This sliding pin locks a dividing head's spindle in any of 24 places. A small hand-turned pinion moves it. Lengths are from the body's front face.

- It slides in a 10 mm bore, 42.6 mm deep and closed at the back. Oil gets in.
- The plate it locks has 6 mm holes and turns 8 mm in front of the face. The pin must seat without play and come fully clear.
- The pinion's axis crosses 4.5 mm above the pin's axis, 20 mm behind the face. It has 14 teeth of module 0.6, 20 degree pressure angle, profile shift +0.3, and is 12 mm wide.
- A quarter turn gives the whole stroke, 6.6 mm. With the pin home, one pinion tooth stands 6 degrees forward of straight down.
- Worst load: 410 N sideways at the plate, which must not drive the pin back.
- 1,500 a year are needed.

A straight pin needs clearance in its hole, and that shows as play in the work. This one ends in a 1:5 taper that reaches 6 mm diameter at the plate's back face, 4.5 mm behind the tip. Each flank leans by 1 in 10, below a friction of about 0.15, so a side load does not push the pin out.

The body is ground to 9.985 mm for the 10 mm bore and is 36 mm long. In front a 7 mm neck leads to the taper. At its root 410 N on an 8 mm lever gives 410 x 8 / 33.7 = 97 MPa.

The top is milled away to make room for the pinion, with seven rack gaps cut in the flat. The flat runs about 8 mm past the gaps at both ends, so the cutter can run out. Drawn back 6.6 mm, the tail stops on the bore's floor and the tip is 2.1 mm clear of the plate. A flat 0.5 mm deep along the top of both ends lets trapped oil and air out of the bore: from behind the tail into the room over the rack, and on past the last 3 mm of the body in front. Left fully round, those 3 mm would have only 0.015 mm of play. The stroke has to push out 78.5 x 6.6 = 518 mm³ there, so a bore full of oil would hold the pin back.

The pin is turned from C45 steel, toothed, hardened and ground.

The model, in CadQuery:

```python
"""Index pin. Its taper seats in the direct plate's hole; its tail stops on the floor of the bore.

z runs forward from the tail, which lies 36 mm behind the body's front face when the pin is home; x points up.
FRONT and the names in Y count from the head's tilt axis, 30 mm behind that face; PINION_Z and DIAL_HOLES_R from the spindle's axis.
"""

from math import pi, radians, tan
import cadquery as cq

CLOSE = 0.015  # play of a ground journal in a honed bore
EDGE = 0.5
FRONT = 30
PRESSURE = radians(20)
DIAL_Y = 38
DIAL_HOLES_R = 49
DIAL_HOLE_D = 6
PINION_MODULE = 0.6
PINION_TEETH = 14
PINION_SHIFT = 0.3
PINION_R = PINION_MODULE * PINION_TEETH / 2
PINION_Y = 10
PINION_Z = 53.5
NECK_D = 7
INDEX_ANGLE = 19
INDEX_PIN_Y, INDEX_ENTRY, INDEX_TAPER, RACK_Y, RACK_RUNOUT = -6, 4.5, 1 / 5, (5.5, 19.5), 7.5
INDEX_VENT = 0.5  # depth of the flat that vents the bore behind the pin, past both ends of the body
INDEX_L, INDEX_TIP_D = DIAL_Y + INDEX_ENTRY - INDEX_PIN_Y, DIAL_HOLE_D - INDEX_TAPER * INDEX_ENTRY
INDEX_CONE = (NECK_D - INDEX_TIP_D) / INDEX_TAPER
RACK_LINE = PINION_Z - DIAL_HOLES_R - PINION_R - PINION_SHIFT * PINION_MODULE
LEVER_D = 10


def rack_gap(module):
    """Corners (height over the pitch line, place along it) of the gap between two straight teeth."""
    corners = [(h * module, module * (pi / 4 + h * tan(PRESSURE))) for h in (-1.25, 1.2)]
    return [(h, -w) for h, w in corners] + corners[::-1]


PINION_TIPS = [PINION_Y + PINION_R * radians(INDEX_ANGLE + 90 + 360 * k / PINION_TEETH) for k in range(-PINION_TEETH, PINION_TEETH)]
RACK_GAPS = [y - INDEX_PIN_Y for y in PINION_TIPS if RACK_Y[0] < y < RACK_Y[1]]

front = FRONT - INDEX_PIN_Y
body = (
    cq.Workplane("XY")
    .circle((LEVER_D - CLOSE) / 2)
    .extrude(front)
    .edges("%CIRCLE")
    .chamfer(0.8)
)
nose = (
    cq.Workplane("XZ")
    .polyline([
        (0, front),
        (NECK_D / 2, front),
        (NECK_D / 2, INDEX_L - INDEX_CONE),
        (INDEX_TIP_D / 2, INDEX_L),
        (0, INDEX_L),
    ])
    .close()
    .revolve(360, (0, 0, 0), (0, 1, 0))
)

rack_l = RACK_Y[1] - RACK_Y[0] + 2 * RACK_RUNOUT
flat = (
    cq.Workplane("XZ")
    .moveTo(RACK_LINE + PINION_MODULE + LEVER_D / 2, RACK_Y[0] - RACK_RUNOUT - INDEX_PIN_Y + rack_l / 2)
    .rect(LEVER_D, rack_l)
    .extrude(LEVER_D, both=True)
    .edges("|Y")
    .fillet(EDGE)
)

gaps = cq.Workplane("XZ")
for z in RACK_GAPS:
    gaps = gaps.polyline([(RACK_LINE + h, z + w) for h, w in rack_gap(PINION_MODULE)]).close()
gaps = gaps.extrude(LEVER_D, both=True)

vent = (
    cq.Workplane("XZ")
    .moveTo(LEVER_D / 2 - INDEX_VENT, 0)
    .rect(LEVER_D, front, centered=False)
    .extrude(LEVER_D, both=True)
)

result = body.union(nose).cut(flat).cut(gaps).cut(vent)
```
